- Keeps dust and splashes out of a battery bay in the belly of an outdoor robot.
- Lies between the hull's flat underside and a flat hatch, 142 × 190 mm with 4 mm corners.
- Bay opening, on the same centre: 117 × 166.5 mm with 5 mm corners. The battery passes through it, so nothing may stand into the opening.
- Six M3 screws at (±48, ±88.5) and (±63.5, 0) from that centre, X along the 142 mm side. Round each screw a steel ring, 7 mm across and 1 mm thick, stops the hatch.
- The hatch comes off at every battery change, and the seal must then stay on the hull.
- 100 a year.

With the rings the closed gap is always 1 mm, however hard the screws are driven. Closed-cell foam 1.5 mm thick is therefore squeezed by a third. It is self-adhesive on one side and stays on the hull when the hatch comes off.

The outline follows the hatch and the inside follows the bay, which gives a band 12.5 mm wide at the ends and 11.75 mm along the sides. Six 7.1 mm holes take the rings with 0.1 mm for glue. The narrowest foam left between a hole and the bay is about 1.5 mm, so the screws cannot move further in.

It is laser-cut from sheet, which needs no cutting die for so small a number.

The model, in FreeCAD:

```python
"""Hatch gasket."""

import FreeCAD as App
import Part
from FreeCAD import Vector

GASKET = 1.5
HATCH_STOP_D = 7
GLUE_GAP = 0.1
HATCH_L = 142
HATCH_W = 190
BAY_L, BAY_W = 117, 166.5  # the battery's opening in the floor
HATCH_SCREWS = [(x, y) for x in (-48, 48) for y in (88.5, -88.5)] + [(-63.5, 0), (63.5, 0)]


def rounded_plate(length, width, radius):
    plate = Part.makeBox(length, width, GASKET, Vector(-length / 2, -width / 2, 0))
    corners = [e for e in plate.Edges if abs(e.Vertexes[0].Z - e.Vertexes[1].Z) > GASKET / 2]
    return plate.makeFillet(radius, corners)


gasket = rounded_plate(HATCH_L, HATCH_W, 4)
gasket = gasket.cut(rounded_plate(BAY_L, BAY_W, 5))
for x, y in HATCH_SCREWS:
    gasket = gasket.cut(Part.makeCylinder((HATCH_STOP_D + GLUE_GAP) / 2, GASKET, Vector(x, y, 0)))

result = gasket
Part.show(result)
```
